This door closes the back of a cleaning machine, and staff take it off by hand to reach the batteries and the brake release. x from the centreline, y rearward from the drive axle, z from the floor.

The opening lies between frames at x = ±249, from z = 191 up to a console at 985. M5 threaded tabs stand at y = 570 for (x 0, z 222) and (±130, 527), and at y = 663 for (±140, 958). Behind the door, battery connectors reach y = 568 up to z = 420, and the release gear reaches 630 at z = 800.

Three 36 mm distance sensors look straight back at x = 0 and ±190, z = 480. A 72 mm exhaust muffler comes through at x = −186, z = 665. A 45 mm drain hose stands at x = 215, y = 630, from z = 522 to 926, and must be reachable with the door on. The vacuum motor inside needs cooling air. 400 a year.

The tabs lie in two planes 93 mm apart, so the door is one sheet with two opposite bends. I use 4.8 mm ABS, routed flat and bent hot over a form at 40 mm radius. It needs no mould.

The lower part stands at y = 575 outside, 2 mm clear of the battery connectors. Above z = 565 it leans back 16.5 degrees and ends upright at y = 668, which makes room for the release gear.

It is 492 wide, 3 mm clear of each frame, and ends 4 mm under the console. The slope has fourteen slots, 84 × 8, for cooling air and an 84 mm hole round the muffler. A notch from x = 170 outward leaves the drain hose free. Five 5.5 mm holes take thumb screws, so no tool is needed.

The model, in CadQuery:

```python
"""Rear door."""

import math
import cadquery as cq

T5 = 4.76
SONAR_D = 36
CONSOLE_LOW = 985
DOOR_Y, DOOR_TOP_Y, DOOR_KNEE, DOOR_LEAN, DOOR_HALF, DOOR_LOW, DOOR_R = 575, 668, 565, 16.5, 246, 191, 40
DOOR_SCREWS, REAR_SONARS = [(0, 222), (130, 527), (-130, 527), (140, 958), (-140, 958)], [(-190, 480), (0, 480), (190, 480)]  # x, z
DRAIN_NOTCH = (170, 508, 935)  # x, and z from and to, of the door's notch for the drain hose
SHELF_Z = 505
VACUUM_AT = (-140, 424)

DOOR_INNER = DOOR_Y - T5

EXHAUST = (-46, 110, 140)
MUFFLER_D = 72
MUFFLER_X, MUFFLER_Z = VACUUM_AT[0] + EXHAUST[0], SHELF_Z + 20 + EXHAUST[2]

lean = math.radians(DOOR_LEAN)
c, s = math.cos(lean), math.sin(lean)
slant = (DOOR_TOP_Y - DOOR_Y - (2 * DOOR_R + T5) * (1 - c)) / s
top = CONSOLE_LOW - 4
wide = DOOR_R + T5  # radius on the outside of a bend

# centres of the two bends, y and z
y1, z1 = DOOR_Y + DOOR_R, DOOR_KNEE
y2, z2 = DOOR_TOP_Y - wide, DOOR_KNEE + (2 * DOOR_R + T5) * s + slant * c

# the bent sheet, seen from the side
door = (
    cq.Workplane("YZ")
    .moveTo(DOOR_INNER, DOOR_LOW)
    .lineTo(DOOR_INNER, z1)
    .tangentArcPoint((y1 - wide * c, z1 + wide * s), relative=False)
    .lineTo(y2 + DOOR_R * c, z2 - DOOR_R * s)
    .tangentArcPoint((y2 + DOOR_R, z2), relative=False)
    .lineTo(DOOR_TOP_Y - T5, top)
    .lineTo(DOOR_TOP_Y, top)
    .lineTo(DOOR_TOP_Y, z2)
    .tangentArcPoint((y2 + wide * c, z2 - wide * s), relative=False)
    .lineTo(y1 - DOOR_R * c, z1 + DOOR_R * s)
    .tangentArcPoint((DOOR_Y, z1), relative=False)
    .lineTo(DOOR_Y, DOOR_LOW)
    .close()
    .extrude(DOOR_HALF, both=True)
)
door = door.faces("<Z").edges("|Y").fillet(8)
door = door.faces(">Z").edges("|Y").fillet(3)

slope = cq.Plane(origin=(0, y1 - DOOR_R * c, z1 + DOOR_R * s), xDir=(-1, 0, 0), normal=(0, c, -s))

# vents for the vacuum motor's cooling air
vents = (
    cq.Workplane(slope)
    .center(0, slant / 2)
    .rarray(100, 22, 2, 7)
    .slot2D(84, 8)
    .extrude(T5 + 1, both=True)
)

# its wet exhaust leaves the body here
exhaust = (
    cq.Workplane(slope)
    .center(-MUFFLER_X, (MUFFLER_Z - slope.origin.z - T5 / 2 * s) / c)
    .circle(MUFFLER_D / 2 + 6)
    .extrude(T5 + 1, both=True)
)

notch_x, notch_low, notch_high = DRAIN_NOTCH
notch_end = DOOR_HALF + 20
notch = (
    cq.Workplane("XZ")
    .center((notch_x + notch_end) / 2, (notch_low + notch_high) / 2)
    .rect(notch_end - notch_x, notch_high - notch_low)
    .extrude(-(DOOR_TOP_Y + 1))
    .edges("|Y")
    .fillet(12)
)

screws = cq.Workplane("XZ").pushPoints(DOOR_SCREWS).circle(5.5 / 2).extrude(-(DOOR_TOP_Y + 5))
sonars = cq.Workplane("XZ").pushPoints(REAR_SONARS).circle(SONAR_D / 2).extrude(-(DOOR_Y + 5))

result = door.cut(vents).cut(exhaust).cut(notch).cut(screws).cut(sonars)
```
